- Drives the output wheel of a 2.5 N m servo: the most heavily loaded small gear in it.
- Runs on a fixed hardened pin of 2 mm. Heights from the pinion's foot.
- End faces: a turning cluster at −0.05, the housing's ceiling at 7.6.
- A separate steel wheel, 2.2 mm thick, sits on it from 0 to 2.2 and brings in 0.74 N m at the peak, 0.24 N m steadily. Its rim pushes with 103 N.
- Output wheel: 43 teeth, module 0.4, 20°, shift −0.4, hardened, 11 mm away, from 2.5 to 7.3.
- 195 rpm, both ways, greased.
- The hobs need run-out next to the teeth.
- 20,000 a year.

Eleven millimetres at module 0.4 leave 12 teeth, with a shift of +0.4 that also avoids undercut. The mesh force is 2.5 / 0.0086 = 291 N at the pitch circle, 309 N along the line of action, so the pinion is 16MnCr5, case-hardened to 60 HRC.

Root diameter is 4.12 mm and the bore 2.03 mm, which leaves a wall of 1.04 mm under the teeth. On the pin, mesh and wheel together press with about 412 / (2 × 7.55) = 27 MPa, acceptable for greased steel at 195 rpm. The bore is reamed before hardening and is too small to grind, so 0.03 mm of play is planned.

A hob could not run out against the wheel. The pinion is cut alone, and its foot is reduced to stub teeth of 5.02 mm, ground after hardening and pressed into the wheel. The teeth above stand 5.1 mm long and span the output wheel's 4.8 mm. A 4 mm collar takes the thrust.

CAD program (FreeCAD, mm):

```python
"""Third pinion."""

import math
import FreeCAD as App
import Part
from FreeCAD import Vector

PRESSURE_ANGLE = 20
module, teeth, shift, backlash = 0.4, 12, 0.4, 0.01
GEAR_EDGE = 0.1
TOOTH_PRESS = 0.02  # interference of toothed press fits

width, length, socket, collar, above, bore = 2.2, 7.3, 5, 4, 0.25, 2.03
PINION_BORE_EDGE = 0.15


def teeth_outline(tip):
    """Involute teeth up to the diameter tip; one tooth lies on +x."""
    pressure = math.radians(PRESSURE_ANGLE)
    pitch_r = module * teeth / 2
    base_r = pitch_r * math.cos(pressure)
    root_r = pitch_r - module * (1.25 - shift)
    tooth = module * (math.pi / 2 + 2 * shift * math.tan(pressure)) - backlash

    def flank(r, middle, side):
        roll = math.acos(min(base_r / r, 1))
        half = tooth / 2 / pitch_r + math.tan(pressure) - pressure - math.tan(roll) + roll
        return Vector(r * math.cos(middle + side * half), r * math.sin(middle + side * half), 0)

    step = 2 * math.pi / teeth
    radii = (root_r, (root_r + tip / 2) / 2, tip / 2)
    edges = []
    for k in range(teeth):
        rising = [flank(r, k * step, -1) for r in radii]
        falling = [flank(r, k * step, 1) for r in reversed(radii)]
        crest = Vector(tip / 2 * math.cos(k * step), tip / 2 * math.sin(k * step), 0)
        edges += [Part.Arc(*rising).toShape(),
                  Part.Arc(rising[-1], crest, falling[0]).toShape(),
                  Part.Arc(*falling).toShape(),
                  Part.LineSegment(falling[-1], flank(root_r, (k + 1) * step, -1)).toShape()]
    return Part.Face(Part.Wire(edges))


def turned(*points):
    """The half section of a round piece about z, from (diameter, z) corners."""
    corners = [Vector(d / 2, 0, z) for d, z in points]
    return Part.Face(Part.makePolygon(corners + corners[:1]))


tip = module * (teeth + 2 + 2 * shift)
stub = socket + TOOTH_PRESS
top = length + above
e = GEAR_EDGE
lead_in = PINION_BORE_EDGE

# Foot, tooth blank and collar
outside = [(stub - 4 * e, 0), (stub, 2 * e), (stub, width), (tip, width), (tip, length - e),
           (tip - 2 * e, length), (collar, length), (collar, top - e / 2), (collar - e, top)]
# The bore, chamfered at both ends
inside = [(bore + 2 * lead_in, top), (bore, top - lead_in), (bore, lead_in), (bore + 2 * lead_in, 0)]

# The section stands in a tooth gap, so that the seam of the blank crosses no tooth
section = turned(*outside, *inside)
section.rotate(Vector(0, 0, 0), Vector(0, 0, 1), 180 / teeth)
blank = section.revolve(Vector(0, 0, 0), Vector(0, 0, 1), 360)

# The collar is slimmer than the teeth's roots, so the teeth can run past it
toothed = teeth_outline(tip + 0.02)
toothed.translate(Vector(0, 0, -1))
pinion = blank.common(toothed.extrude(Vector(0, 0, top + 2)))

result = pinion
Part.show(result)
```
